Wanted: the upper of the two links that hold a toy robot's leg to its hip. It guides the knee and carries force only along its length.

- Hip end (origin): a knuckle's barrel, 8.0 mm wide and 5.7 mm in diameter, with a 2.6 mm running bore.
- Knee end: 21 mm from the origin, between two cheeks of the leg, 8.4 mm apart at the pin. They run some 12 mm back toward the hip beside the link, and are 8.1 mm apart there. The knee's pin is fixed in the leg and turns in this part.
- Both axes are level and parallel. Pins are steel, 2.5 mm, with a 4.2 mm head and a 13.5 mm shank whose last 2.6 mm is knurled. The hip's pin must be held by this part.
- Motion: about 8° up and down at the hip, and at the knee the leg stands 8 to 34° off square to the link.
- Load: 150 N either way along the link, from a child's pull at the foot.

It is seen from outside, indoors, in black. 1.2 million a year.

The neighbours ask for a fork at one end and an eye at the other, 21 mm apart. I mould it in ABS, parted along its middle, with a slide on each side for the pin bores.

The fork is 13.2 mm wide with an 8.2 mm gap for the knuckle. One cheek is bored 2.6 mm, so the pin slips through; the other is 2.47 mm and grips its knurled tip. The pin thus stays put and the knuckle turns on it. The knee's eye is 8 mm wide and bored 2.6 mm throughout, since there the leg holds the pin.

The bar is 5 mm high and hollow underneath, with walls of 1.6 mm, so it cools evenly and doesn't sink on its visible top. The smallest section lies beside the fork's bores: 2 × 2.5 × 3.2 = 16 mm², which puts 150 N at some 9 MPa. The hollow bar sees more. The centroid of its 23.4 mm² lies 0.56 mm above the line between the pins, so the load also bends it. With 49 mm⁴ and 3.06 mm from the centroid to the lower edges, these see 150 / 23.4 + 150 × 0.56 × 3.06 / 49 = 12 MPa, well under ABS's yield of some 40 MPa. On the pin, the two 2.5 mm cheeks see 150 / (2 × 2.5 × 2.5) = 12 MPa, which ABS bears.

The model, in CadQuery:

```python
"""Upper link. A fork at the knuckle and an eye at the knee, hollow underneath."""

import math
import cadquery as cq

WALL = 1.6
PIN_D = 2.5
PIN_GRIP, PIN_RUN = PIN_D - 0.03, PIN_D + 0.1  # bores on the pins' knurls, and running on them
EYE_W, EYE_R, FORK_W, LINK_H = 8, 2.9, 13.2, 5
EYE_PLAY = 0.1
UPPER_LINK_L = 21
ACROSS = "YZ"  # sketches in (y, z), built along x


def slope(degrees):
    return math.tan(math.radians(degrees))


def both_sides(half):
    """A closed outline from its half on +x."""
    return half + [(-x, y) for x, y in half[::-1] if x]


def grown(points, by):
    """A polygon with each side moved outward."""
    sides = list(zip(points, points[1:] + points[:1]))
    way = math.copysign(1, sum(a[0] * b[1] - b[0] * a[1] for a, b in sides))
    normals = [cq.Vector(b[1] - a[1], a[0] - b[0]).normalized() * way for a, b in sides]
    moves = [(m + n) * (by / (1 + m.dot(n))) for m, n in zip(normals[-1:] + normals, normals)]
    return [(x + move.x, y + move.y) for (x, y), move in zip(points, moves)]


def prism(points, root, tip, draft=0.6):
    """A polygon at height tip, which grows by its draft toward root."""
    low = [(x, y, root) for x, y in grown(points, abs(tip - root) * slope(draft))]
    high = [(x, y, tip) for x, y in points]
    walls = [[low[k - 1], low[k], high[k], high[k - 1]] for k in range(len(points))]
    faces = [cq.Face.makeFromWires(cq.Wire.makePolygon(corners, close=True)) for corners in (low, high, *walls)]
    return cq.Workplane(obj=cq.Solid.makeSolid(cq.Shell.makeShell(faces)))


def two_way(points, low, parting, high, draft=0.6):
    """A polygon at the parting, which shrinks by its draft toward low and toward high."""
    below, above = (prism(grown(points, -abs(end - parting) * slope(draft)), parting, end, draft) for end in (low, high))
    return below.union(above)


CHEEK_IN, CHEEK_OUT = EYE_W / 2 + EYE_PLAY, FORK_W / 2

end, bridge = -UPPER_LINK_L, -EYE_R - 0.5

# A bar along -y with round eyes, drafted both ways from its middle.
neck = math.sqrt(EYE_R**2 - (LINK_H / 2) ** 2)  # from an eye's centre to where the bar meets it
plan = [(CHEEK_OUT, 4), (CHEEK_OUT, bridge - 1.8), (EYE_W / 2, bridge - 5.6), (EYE_W / 2, end - 4)]
link = (
    cq.Workplane(ACROSS)
    .moveTo(-neck, LINK_H / 2)
    .threePointArc((EYE_R, 0), (-neck, -LINK_H / 2))
    .lineTo(end + neck, -LINK_H / 2)
    .threePointArc((end - EYE_R, 0), (end + neck, LINK_H / 2))
    .close()
    .extrude(FORK_W, both=True)
    .intersect(two_way(both_sides(plan), -EYE_R - 1, 0, EYE_R + 1))
)

# The fork's gap
gap = both_sides([(CHEEK_IN, bridge), (CHEEK_IN, 5)])
for way in (1, -1):
    link = link.cut(prism(gap, way * 4, 0))

pocket = [(CHEEK_OUT - 2.4, bridge - WALL), (EYE_W / 2 - WALL, bridge - 5), (EYE_W / 2 - WALL, end + EYE_R + 0.3)]
link = link.cut(prism(both_sides(pocket), -4, LINK_H / 2 - WALL))

# Through the fork: the pin slips through the cheek on +x, and its knurled tip is pressed into the other.
link = link.cut(cq.Workplane(ACROSS).circle(PIN_RUN / 2).extrude(CHEEK_OUT + 1))
link = link.cut(cq.Workplane(ACROSS).circle(PIN_GRIP / 2).extrude(-CHEEK_OUT - 1))
link = link.cut(cq.Workplane(ACROSS).moveTo(end, 0).circle(PIN_RUN / 2).extrude(EYE_W, both=True))

result = link
```
